Design the top plate of a hexacopter frame: it covers the electronics and carries a camera mount at the nose.

Positions in mm from the craft's centre, x aft, each repeated at -y:
- Six pillars with M3 threads: (-125.5, 24.5), (-52.5, 52), (19, 23.5).
- Four rubber mounts button into 6.5 holes in 1.5 sheet: (-131.5, 19), (-89.5, 19). They carry a 75 g camera, 3.7 N in a 5 g landing.
- An upright plate below has pegs, 2.6 x 1.5 in section, at (-129.5, 6). The deck must hold them without play.
- Accessories with M2 screws on a 45 square about x = -41.
- Receiver and aerial leads are tied to it, and some pass through.

Mass counts at this height, and so does price. 1,500 a year.

The rubber mounts set the sheet at 1.5 mm, and the load is only a few newtons, so cheap phenolic laminate serves. It is drilled and routed in one set-up.

The outline is drawn round its fixings: narrow at the nose, widest at the middle pillars and waisted between those and the rear pair. It is 172 mm long. Four windows take out mass where nothing is fixed and let leads through. Their corners have 2 mm radii, which a router can cut.

Pillar holes are 3.2 mm for M3, and the mounts have their 6.5 mm seats. The pegs get plain drilled holes of 3 mm. A section of 2.6 x 1.5 mm has a diagonal of 3 mm, so its four corners bear on the round hole and no narrow slot has to be routed.

The accessory square has 2.5 mm holes, which leave M2 screws some room to adjust. Slots 2.4 mm wide along both sides take the ties.

The part in build123d (millimetres):

```python
"""Deck."""

from build123d import *

PLATE_T = 1.5
M3_CLEAR = 3.2
WINDOW_R = 2
STANDOFFS = [(-125.5, 24.5), (-52.5, 52), (19, 23.5)]
TAB_SLOT_AT = (-129.5, 10.5)
DECK_RIM = [(-143, 9, 20), (-137, 28, 14), (-64, 49.5, 14), (-55, 61, 3), (-44, 57, 3), (-31, 33.5, 27), (0, 33.5, 50), (22, 40, 4), (27.5, 24, 40), (29.5, 0, 120)]
DECK_WINDOWS = [(-110, 26, 26, 6), (-68.5, 20, 22, 4), (-32.5, 28, 22, 4), (5, 23.5, 23.5, 6)]
DECK_SLOT_W = 2.4
DECK_SLOTS = [((-87, 30.5), (-65, 30.5)), ((-56.5, 30.5), (-34, 30.5)), ((-5, 22), (12.5, 22)), ((-71.5, 39.5), (-59, 45.5)), ((-56, 39), (-42.5, 45.5))]
DECK_PATTERN_X, DECK_PATTERN, DECK_PATTERN_HOLE = -41, 45, 2.5
CAMERA_X = -110.5
DAMPER_PITCH = (42, 38)
PEG_Y = 6
PEG_HOLE = 3
DAMPER_SEAT = 6.5


def both_sides(rows):
    """The right side's (x, y) or (x, y, heading), then the left side's."""
    return [*rows, *[(x, *[-v for v in rest]) for x, *rest in rows if rest[0]]]


def rounded_outline(half):
    """A face that is symmetric about x, from the corners (x, y, radius) of its +y half."""
    corners = [*half, *[(x, -y, r) for x, y, r in reversed(half) if y]][::-1]
    with BuildSketch(mode=Mode.PRIVATE) as outline:
        Polygon(*[corner[:2] for corner in corners], align=None)
        for x, y, r in corners:
            fillet(outline.vertices().sort_by_distance((x, y, 0))[0], r)
    return outline.sketch


def window(x, length, width, cut):
    x0, x1, y = x - length / 2, x + length / 2, width / 2
    return rounded_outline([(*corner, WINDOW_R) for corner in ((x0, y - cut), (x0 + cut, y), (x1 - cut, y), (x1, y - cut))])


STANDOFF_SPOTS = both_sides(STANDOFFS)
DAMPER_SPOTS = both_sides([(CAMERA_X + way * DAMPER_PITCH[0] / 2, DAMPER_PITCH[1] / 2) for way in (-1, 1)])

with BuildPart() as deck:
    with BuildSketch():
        add(rounded_outline(DECK_RIM))
        for sizes in DECK_WINDOWS:
            add(window(*sizes), mode=Mode.SUBTRACT)
        for (x0, y0), (x1, y1) in DECK_SLOTS:
            for side in (1, -1):
                SlotCenterPoint(((x0 + x1) / 2, side * (y0 + y1) / 2), (x1, side * y1), DECK_SLOT_W, mode=Mode.SUBTRACT)
        with Locations(*STANDOFF_SPOTS):
            Circle(M3_CLEAR / 2, mode=Mode.SUBTRACT)
        with Locations(*both_sides([(TAB_SLOT_AT[0], PEG_Y)])):
            Circle(PEG_HOLE / 2, mode=Mode.SUBTRACT)
        with Locations(*DAMPER_SPOTS):
            Circle(DAMPER_SEAT / 2, mode=Mode.SUBTRACT)
        with Locations((DECK_PATTERN_X, 0)), GridLocations(DECK_PATTERN, DECK_PATTERN, 2, 2):
            Circle(DECK_PATTERN_HOLE / 2, mode=Mode.SUBTRACT)
    extrude(amount=PLATE_T)

result = deck.part
```
